- Stops arc light and spatter on one side of a welding station. It covers an L-shaped swinging frame.
- Datum: the vertical hinge axis, x = y = 0, and the frame's mid-height.
- The frame is 504 mm high, of 20 mm square tube with 3 mm corner radii.
- Its outer faces lie at y = 10, from x = -10 to the corner, and at x = 242, from the corner forward to y = -590.
- The opposite screen is a mirror image.
- The arc burns about 0.5 m away; no light may pass at the corner.
- The frame carries the loads. The sheet takes hand knocks, and the screen should stay light to swing.
- Permanent fixing is allowed.
- 40 a year.

Light must not pass at the corner, which argues for one sheet bent round it instead of two that meet there.

- DC01, 1.5 mm, laser-cut and bent once at a right angle. Steel stands the spatter and can be stitch-welded to the frame.
- The legs are 601.5 and 253.5 mm outside, so the sheet ends flush with the frame at the front and at the hinge.
- Its inside bend radius is 1.5 mm. The tube's corner is rounded by 3 mm, so the sheet lies on both faces without riding on the corner.
- It is 504 mm high, the same as the frame, and leaves no strip open.
- At about 5 kg it adds little to the swinging mass; the tubes behind give the stiffness.
- There are no holes. Turned upside down, the same piece fits the opposite screen.

CAD program (CadQuery, mm):

```python
"""Wing sheet."""

import cadquery as cq

SHEET, BEND_R = 1.5, 1.5
GUARD_H = 510
BAR = 20
WING_W = 242
WING_L = 590
HINGE_WASHER_T = 3
WING_H = GUARD_H - 2 * HINGE_WASHER_T

result = (
    cq.Workplane("XY")
    .workplane(offset=-WING_H / 2)
    .polyline([
        (WING_W + SHEET, -WING_L),
        (WING_W + SHEET, BAR / 2 + SHEET),
        (-BAR / 2, BAR / 2 + SHEET),
        (-BAR / 2, BAR / 2),
        (WING_W, BAR / 2),
        (WING_W, -WING_L),
    ])
    .close()
    .extrude(WING_H)
    .edges("|Z and >X and >Y")
    .fillet(BEND_R + SHEET)
    .edges(cq.selectors.NearestToPointSelector((WING_W, BAR / 2, 0)))
    .fillet(BEND_R)
)
```
